Noise from eight board connectors must be stopped from running forward under a cage's floor. Provide a springy ground contact between the floor's rear edge and the bare copper on the board in front of the connectors.

Sizes in mm, forward from that rear edge. The floor is flat underneath for 113.3 of its width, bends up at both sides into flanges that measure 114.8 over their outsides, and sits 0.25 above the board once the cage is pressed straight down. The copper runs from 2 to 6. Ports are 14.25 apart. On the lines between them and at one end, pin shoulders 0.25 thick stand from 2 to 4, or folded tabs lie from 2.5 to 3.5 that reach 0.9 to one side. Connectors begin 1 behind the edge. The yearly need is 200,000, for service from -55 to 105 °C.

With only 0.25 mm between floor and board, the contact has to be foil: extra-hard 301 stainless, 0.05 mm thick, slit, arched and cut off in a progressive die.

The fingers point forward from a flat band at the floor's rear edge, so nothing reaches back to the connectors. They stand 0.54 mm down when free, and the board presses them up by 0.29 mm. The crest touches the copper about 4.3 mm forward, and the tip turns up again so that no sheared edge digs into it.

Each port has six fingers at 2.05 mm pitch with 0.3 mm slits between them. On the lines between ports, notches 2.25 mm wide clear the pins and the tabs, which reach 0.9 mm from the middle against the notch's 1.125. The notches start 1.2 mm forward, so the band behind them stays in one piece across all eight ports and is laser welded to the floor. The band is 114 mm wide, so its last 0.35 mm at each end lies under the floor's side bends and takes no weld.

CAD program (FreeCAD, mm):

```python
"""Board spring."""

import math

import FreeCAD as App
import Part
from FreeCAD import Vector

PORTS = 8
PITCH = 14.25
CORNER_R = 0.12
PORT_Y = [(i - (PORTS - 1) / 2) * PITCH for i in range(PORTS)]
DIVIDER_Y = [y + PITCH / 2 for y in PORT_Y[:-1]]
FOIL, FOIL_R = 0.05, 1  # extra-hard strip
ARCH = [(0, 0), (1.5, 0), (2.6, 0.45), (4.2, 0.7), (6.2, 0)]  # another spring's arch; here only its length is used, to set RUN_OUT
RUN_OUT = ARCH[-1][0] + 1  # cuts that end here are open at the finger tips
SPRING_W = PORTS * PITCH
SLIT_W = 0.3
WALL_Y = [-SPRING_W / 2, *DIVIDER_Y, SPRING_W / 2]
BOARD_ARCH = [(0, 0), (2, 0), (4.3, 0.5), (5.1, 0.4)]  # forward from the floor's rear edge, down; low enough to spring back
BOARD_FINGERS, BOARD_PITCH, BOARD_SLIT_X, BOARD_NOTCH_X = 6, 2.05, 1.9, 1.2


def bent_strip(midline, width, radius, thickness):
    """Sheet bent along a midline of (x, z) points, its width centred on y."""

    def beside(point, along):
        """The point of the sheet's left face next to a point of the midline."""
        return point + Vector(-along.z, 0, along.x) * (thickness / 2)

    middle = [Vector(x, -width / 2, z) for x, z in midline]
    edges = []
    last = beside(middle[0], (middle[0] - middle[1]).normalize())
    # out along one face of the sheet, back along the other
    for points in (middle, middle[::-1]):
        ways = [(b - a).normalize() for a, b in zip(points, points[1:])]
        start = beside(points[0], ways[0])
        edges.append(Part.makeLine(last, start))
        last = start
        for corner, before, after in zip(points[1:-1], ways, ways[1:]):
            angle = before.getAngle(after)
            setback = (radius + thickness / 2) * math.tan(angle / 2)
            p = beside(corner - before * setback, before)
            q = beside(corner + after * setback, after)
            rise = (q - p).Length / 2 * math.tan(angle / 4)
            crown = (p + q) * 0.5 + (before - after).normalize() * rise
            edges.append(Part.makeLine(last, p))
            edges.append(Part.Arc(p, crown, q).toShape())
            last = q
        end = beside(points[-1], ways[-1])
        edges.append(Part.makeLine(last, end))
        last = end
    return Part.Face(Part.Wire(edges)).extrude(Vector(0, width, 0))


def slits(ys, width, start, end=RUN_OUT):
    r = width / 2
    tools = []
    for y in ys:
        tip = Part.Arc(
            Vector(start + r, y + r, -1), Vector(start, y, -1), Vector(start + r, y - r, -1)
        ).toShape()
        sides = Part.makePolygon([
            Vector(start + r, y - r, -1),
            Vector(end, y - r, -1),
            Vector(end, y + r, -1),
            Vector(start + r, y + r, -1),
        ])
        tools.append(Part.Face(Part.Wire([tip, *sides.Edges])).extrude(Vector(0, 0, 2)))
    return tools


def notches(ys, width, start, end=RUN_OUT):
    tools = []
    for y in ys:
        box = Part.makeBox(end - start, width, 2, Vector(start, y - width / 2, -1))
        upright = [e for e in box.Edges if abs(e.Vertexes[0].Z - e.Vertexes[1].Z) > 1]
        tools.append(box.makeFillet(CORNER_R, upright))
    return tools


def between(fingers, pitch, middles=(0,)):
    """The places of the slits in rows of fingers."""
    return [y + (i - fingers / 2) * pitch for y in middles for i in range(1, fingers)]


# The fingers of each port, and room for the pins and tabs between the ports.
finger_slits = slits(between(BOARD_FINGERS, BOARD_PITCH, PORT_Y), SLIT_W, BOARD_SLIT_X)
wall_notches = notches(WALL_Y, PITCH - BOARD_FINGERS * BOARD_PITCH + SLIT_W, BOARD_NOTCH_X)

result = (
    bent_strip(BOARD_ARCH, SPRING_W, FOIL_R, FOIL)
    .translated(Vector(0, 0, FOIL / 2))
    .cut(finger_slits)
    .cut(wall_notches)
)
Part.show(result)
```
